Behind the motor of a 40 mm robot joint, one piece must hold the shaft's rear bearing and serve as the floor for brake and circuit board. Take z = 0 at its seat in the motor housing, rearward positive.

- Housing recess: 37.4 mm, 1 mm deep, true to the shaft. Four M1.6 threads on a 34 mm circle at 62, 118, 242, 298 degrees. A 2 mm dowel stands 2 mm out at 180.
- Bearing 10 x 15 x 4, z = -1.5 to 2.5, thrust 12 N both ways.
- Windings reach z = -0.4, with 19.5 mm free inside them.
- Five motor wires rise at 0 degrees, 13.2 mm off centre.
- At z = 3.5: a brake (13.58 mm pilot, 0.7 long; three M1.6 on 22 mm at 90, 210, 330) and four M2 board studs, 3 mm long, on 31 mm at 37, 143, 228, 312.
- Four M2 screws pass on 33.6 mm at 50, 130, 203, 337.
- 1,500 yearly.

Centring decides the order of work: rim, seating face and bearing seat are turned in one chucking from 6061, and the holes and the notch follow.

The rim is 37.395 mm, with a nominal 0.005 mm of play in the recess. The bearing seat is 15.02 mm, which leaves a film for retaining compound. The compound holds the bearing against forward thrust, and a 1 mm shoulder with a 13.6 mm eye holds it against rearward thrust. The same eye centres the brake's pilot.

A 17.6 mm hub carries the front of the bearing 1.5 mm ahead of the seat, into the space inside the windings, with about 1 mm to spare all round. That keeps the plate at 3.5 mm, enough for the 3 mm studs and the brake screws in through threads.

The wires get an open notch, 8 mm wide and starting 11.8 mm off centre, so the plate can be lowered over leads that are already soldered. The dowel hole is blind, 2.3 mm deep, and stays covered from behind.

CAD program (build123d, mm):

```python
"""Bearing carrier."""

import math
from build123d import *

EDGE = 0.15  # broken edge
LEAD = 0.3  # lead-in chamfer
GEAR_PLAY = 0.005  # the rim's nominal play in the housing's recess, on the diameter
RETAIN = 0.02  # gap for retaining compound, where the seat also centres
M16, M2 = (1.6, 0.35), (2, 0.4)
M16_CLEAR, M2_CLEAR = 1.8, 2.2
MOUTH = 0.4  # a hole's chamfer is this much wider than the hole
DOWEL_D = 2
DOWEL_SLIP = 2.05
BEARING_D = 15
BEARING_W = 4
SLEEVE_BORE = 37.4
CARRIER_T = 3.5
CARRIER_HUB_D = 17.6
CARRIER_HUB_H = 1.5
CARRIER_EYE_D = 13.6
CARRIER_PCD = 34
CARRIER_ANGLES = (62, 118, 242, 298)
CARRIER_DOWEL_ANGLE = 180
CARRIER_DOWEL_ROOM = 2.3
WIRE_NOTCH_W, WIRE_NOTCH_FROM, WIRE_NOTCH_R = 8, 11.8, 1.6
POST_PCD = 31
POST_ANGLES = (37, 143, 228, 312)  # the board goes on one way only
BRAKE_PCD = 22
BRAKE_ANGLES = (90, 210, 330)
COVER_PCD, COVER_ANGLES = 33.6, (50, 130, 203, 337)  # the cover goes on one way only


def land(d, z0, z1, front=0, rear=0):
    """One diameter of a turned profile from z0 to z1, with the chamfers of its two ends, as corners (diameter, z, chamfer)."""
    return [(d, z0, front), (d, z1, rear)]


CARRIER_OUTSIDE = land(CARRIER_HUB_D, -CARRIER_HUB_H, 0, front=LEAD) + land(SLEEVE_BORE - GEAR_PLAY, 0, CARRIER_T, LEAD, LEAD)
CARRIER_INSIDE = (land(BEARING_D + RETAIN, -CARRIER_HUB_H, BEARING_W - CARRIER_HUB_H, front=LEAD)
                  + land(CARRIER_EYE_D, BEARING_W - CARRIER_HUB_H, CARRIER_T, rear=EDGE))


def chamfered(corners):
    """A closed run of corners (diameter, z, chamfer) as points (radius, z)."""
    points = []
    for k, (d, z, size) in enumerate(corners):
        if not size:
            points.append((d / 2, z))
            continue
        for d1, z1, _ in (corners[k - 1], corners[(k + 1) % len(corners)]):
            share = size / math.hypot((d1 - d) / 2, z1 - z)
            points.append(((d + (d1 - d) * share) / 2, z + (z1 - z) * share))
    return points


def half_section(outside, inside):
    """The sketch that a turned piece is revolved from."""
    with BuildSketch(Plane.XZ) as section:
        with BuildLine():
            Polyline(chamfered(outside + inside[::-1]), close=True)
        make_face()
    return section.sketch


def polar(radius, angle):
    return radius * math.cos(math.radians(angle)), radius * math.sin(math.radians(angle))


def bolt_circle(pcd, angles, z, front=False):
    """Places on a face that looks to the rear, or to the front."""
    return [Location((*polar(pcd / 2, angle), z), (180 if front else 0, 0, 0)) for angle in angles]


with BuildPart() as carrier:
    revolve(half_section(CARRIER_OUTSIDE, CARRIER_INSIDE), Axis.Z)
    with BuildSketch():  # an open notch for the motor's leads
        with Locations((SLEEVE_BORE / 2, 0)):
            RectangleRounded(SLEEVE_BORE - 2 * WIRE_NOTCH_FROM, WIRE_NOTCH_W, WIRE_NOTCH_R)
    extrude(amount=CARRIER_T, mode=Mode.SUBTRACT)
    with Locations(bolt_circle(COVER_PCD, COVER_ANGLES, CARRIER_T)):
        Hole(M2_CLEAR / 2)
    with Locations(bolt_circle(CARRIER_PCD, CARRIER_ANGLES, CARRIER_T)):
        Hole(M16_CLEAR / 2)
    with Locations(bolt_circle(CARRIER_PCD, [CARRIER_DOWEL_ANGLE], 0, front=True)):
        CounterSinkHole(DOWEL_SLIP / 2, (DOWEL_D + MOUTH) / 2, CARRIER_DOWEL_ROOM, 90)
    with Locations(bolt_circle(POST_PCD, POST_ANGLES, CARRIER_T)):
        CounterSinkHole(M2[0] / 2, M2_CLEAR / 2, counter_sink_angle=90)
    with Locations(bolt_circle(BRAKE_PCD, BRAKE_ANGLES, CARRIER_T)):
        CounterSinkHole(M16[0] / 2, M16_CLEAR / 2, counter_sink_angle=90)

result = carrier.part
```
